- Raises a welding robot above its travelling carriage.
- Datum: the upper face of a 400 mm square foot plate, on the robot's vertical axis. Four M16 screws stand at ±175 mm, with heads 24 mm across.
- A 254 mm square head plate lies on top, its underside at 460.45 mm.
- On one side an arm for a torch cleaner is welded on, 88.9 mm square, centred at 396.5 mm. On a neighbouring side a cable chain's bracket is welded at about 350 mm.
- Loads at the top: 1,500 N m of bending in any direction, 940 N m of twist, and 2 kN of weight.
- At the robot's reach of 1,440 mm, bending and twist may each move the torch by no more than 0.1 mm.
- 40 a year.

Stiffness decides this post, not strength. A 254 mm square tube with a 9.525 mm wall has a second moment of area of about 87 × 10⁶ mm⁴. Under 1,500 N m its top tilts by 1.5 × 10⁶ × 460 / (210,000 × 87 × 10⁶) = 0.000038 rad, or 0.05 mm at 1,440 mm. The closed section twists by about as much under 940 N m. The bending stress is only 2 MPa.

The width matches the head plate, so the load passes straight into the walls. On the foot it leaves 36 mm between each wall and the screw heads, for the weld and a key. The flat sides take the cleaner's arm and the chain bracket without extra plates.

S235 hollow section is sawn to 460.45 mm and welded between foot and head. The head's edges lie flush with the walls and leave no ledge for a fillet weld, so the post's upper end is bevelled outside, 6 mm at 45° all round, for a groove weld. The inner 3.5 mm of the wall stays square and bears the head. The post has no machined face, as welding would spoil it.

The part in FreeCAD (millimetres):

```python
"""Riser post, drawn lying: x = 0 is the upper face of the foot plate, and x points up."""

import FreeCAD as App
import Part
from FreeCAD import Vector

SLAB = 19.05
BLOCK = 25.4
BEDDING = 3  # it takes up 2.5 of weld distortion either way
PACKER = 101.6
BEAM_H = 152.4
BEAM_Z = PACKER + SLAB
BEAM_TOP = BEAM_Z + BEAM_H
RAIL_SEAT = 12
BLOCK_REBATE = 4
RAIL_Z = BEAM_TOP + BEDDING + RAIL_SEAT
SLIDE_Z = RAIL_Z + 40 - BLOCK_REBATE
SLIDE_TOP = SLIDE_Z + SLAB
POST = 254
POST_WALL = 9.525
POST_CORNER = 26
POST_BEVEL = 6  # groove for the weld to the head plate, which lies flush with the walls
POST_CAP_T = 24
POST_END = POST_CAP_T + BEDDING + SLAB
RISER_TOP = 875


def prism(wide, high, radius, long):
    """A bar along x from x = 0, with its four long edges rounded."""
    solid = Part.makeBox(long, wide, high, Vector(0, -wide / 2, -high / 2))
    return solid.makeFillet(radius, [e for e in solid.Edges if abs(e.CenterOfMass.x - long / 2) < 1e-4])


wide = POST
high = POST
long = RISER_TOP - SLIDE_TOP - BLOCK - POST_END
wall = POST_WALL
corner = POST_CORNER

tube = prism(wide, high, corner, long)
tube = tube.makeChamfer(POST_BEVEL, [e for e in tube.Edges if abs(e.CenterOfMass.x - long) < 1e-4])
tube = tube.cut(prism(wide - 2 * wall, high - 2 * wall, corner - wall, long))

result = tube
Part.show(result)
```
